A pair of track rollers shares one rotating axle; 2,400 axles a year. From its middle, two sealed ball bearings with 12 mm bores sit at 30.15 to 38.15 on either side, with a loose spacer of 12.5 bore between their inner rings. A plastic roller with a 12.1 bore follows outside each bearing, its hub ending at 53. The rollers must be clamped endwise against the bearings and come off with a spanner. The track presses on each roller at 47 from the middle. One roller may carry 912 N by itself, and twice that over a bump, at about 450 rpm. Sand and sea water get everywhere. The whole vehicle is over its weight target.

The load stays still while the axle turns, so it is reversed at every turn and fatigue decides. The lever from the bearing's middle to the roller's load line is 12.85 mm. With a 5 mm bore the section modulus is 165 mm³, which gives 71 MPa, and 142 over a bump. 6061 endures about 97 MPa, 7075-T6 about 160, so it is 7075, at a third of steel's weight and anodised against salt.

The bar is a plain 12 mm from end to end, ground for the bearings. A shoulder would put a notch where it bends most, and the spacer already locates the rings.

It is 105.4 long, 0.3 short of each hub's end, so a screw with a washer clamps the roller and not the axle. The ends are tapped M6, 14 deep, and the two drillings meet in the middle.

The part in CadQuery (millimetres):

```python
"""Roller axle."""

import cadquery as cq

THREAD_PITCH = {3: 0.5, 4: 0.7, 5: 0.8, 6: 1, 8: 1.25, 10: 1.5, 12: 1.5, 16: 1.5}

ROLLER_HUB_END = 53
ROLLER_BEARING = (12, 28, 8)  # 6001, which bears 2.36 kN at rest; a whole side's weight on one roller asks 1.1 kN of it
ROLLER_AXLE_END = ROLLER_HUB_END - 0.3

size, depth = 6, 14  # the tapped hole in each end

# threads stand at their major diameter
result = (
    cq.Workplane("XY")
    .circle(ROLLER_BEARING[0] / 2)
    .extrude(ROLLER_AXLE_END, both=True)
    .faces("<Z or >Z")
    .edges()
    .chamfer(0.4)
    .faces(">Z")
    .workplane(origin=(0, 0, 0))
    .hole(size - THREAD_PITCH[size])
    .faces(">Z")
    .workplane(origin=(0, 0, 0))
    .hole(size, depth)
    .faces("<Z")
    .workplane(origin=(0, 0, 0))
    .hole(size, depth)
)
```
